A thin plastic cover closes one end of a tote robot and comes off for service. Small blocks on the frame behind it hold its side walls. The same block serves left and right, 2,000 a year.

Sizes are from the frame's outer face and the robot's middle:
- The frame has two countersunk M4 holes, one above the other, 16 mm apart and 272 mm from the middle.
- The cover's side wall has its inner face 287 mm from the middle at the frame and leans inward by 2° with distance from it.
- Midway in height between the frame's holes, the wall has a 4.5 mm hole, 9 mm out from the frame.
- The cover must slide on freely, and its screw must survive repeated removal.

Repeated removal calls for a metal thread, and 2,000 a year for a piece with no milling. I saw the block from 6061 flat bar of 20 x 16 mm, 26 mm long, and drill and tap it in a jig.

The leaning wall sets the outer face. At the block's far end, 16 mm from the frame, the wall has come in to about 286.5 mm. A face at 286.4 would leave the cover less than 0.1 mm a side there. That is too tight to slide on freely, as a plastic cover 574 mm wide inside varies by several tenths of a millimetre. So I put the face at 285.9, which leaves some 0.5 mm a side; the frame's threads lie 13.9 mm from that face. The screw has some 0.8 mm to pull in, which the thin wall takes by bending.

Two M4 threads run right through for the frame's screws. The cover's thread enters from the side, 9 mm deep, halfway between them, with some 5 mm of metal to each. The shape is the same either way up, so one piece fits all four places.

The part in build123d (millimetres):

```python
"""Cover block. z = 0 lies on the frame's outer face, and z points away from the frame.
x = 0 lies 272 mm from the robot's middle, on the line of the frame's holes, and x points outward; y runs along the height."""

from functools import cache
from build123d import *

SIDES = (-1, 1)
PITCH = {3: 0.5, 4: 0.7, 5: 0.8, 6: 1, 8: 1.25, 10: 1.5}  # metric coarse threads
PLATE = 8
BAY = 226
FRONT = BAY + PLATE
COVER_T = 3
THIN_Y = 290
THIN_SCREW_X = -243
THIN_BLOCK_Y = 272
THIN_BLOCK_PITCH = 16


def facing(point, way):
    return Location(Plane(point, z_dir=way))


def below(points, z=0):
    return [facing((x, y, z), (0, 0, -1)) for x, y in points]


def shape(points, r=0):
    """A polygon with rounded corners; a third number is that corner's own radius."""
    with BuildSketch() as sketch:
        with BuildLine():
            Polyline(*[p[:2] for p in points], close=True)
        make_face()
        for p in points:
            if radius := p[2] if len(p) > 2 else r:
                fillet(sketch.vertices().sort_by_distance((*p[:2], 0))[0], radius)
    face = sketch.face()
    return face if face.normal_at().Z > 0 else -face


def section(profile):
    """The half section (r, z) of a round piece."""
    return Plane.XZ * shape(profile)


def box(x0, x1, y0, y1, z0, z1, mode=Mode.ADD):
    with Locations(((x0 + x1) / 2, (y0 + y1) / 2, (z0 + z1) / 2)):
        Box(abs(x1 - x0), abs(y1 - y0), abs(z1 - z0), mode=mode)


@cache
def cutter(profile):
    with BuildPart() as tool:
        revolve(section([(0, 0), *profile, (0, profile[-1][1])]), Axis.Z)
    return tool.part


def holes(d, depth, places, *profile):
    """Plain holes, or stepped ones along the profile (r, z)."""
    tool = cutter(profile or ((d / 2, 0), (d / 2, -depth)))
    with Locations(*places):
        add(tool, mode=Mode.SUBTRACT)


def tapped(d, depth, places):
    """Blind threads; the core hole runs three pitches deeper."""
    core = (d - PITCH[d]) / 2
    holes(d, depth, places, (d / 2, 0), (d / 2, -depth), (core, -depth), (core, -depth - 3 * PITCH[d]))


THIN_BLOCK_OUT = THIN_Y - COVER_T - 1.1  # the wall leans in by 0.6 of this at the block's far end; the rest lets the cover slide on

with BuildPart() as part:
    box(-6.1, THIN_BLOCK_OUT - THIN_BLOCK_Y, -13, 13, 0, 16)
    holes(4, 16, below([(0, s * THIN_BLOCK_PITCH / 2) for s in SIDES]))
    tapped(4, 9, [facing((THIN_BLOCK_OUT - THIN_BLOCK_Y, 0, -FRONT - THIN_SCREW_X), (1, 0, 0))])

result = part.part
```
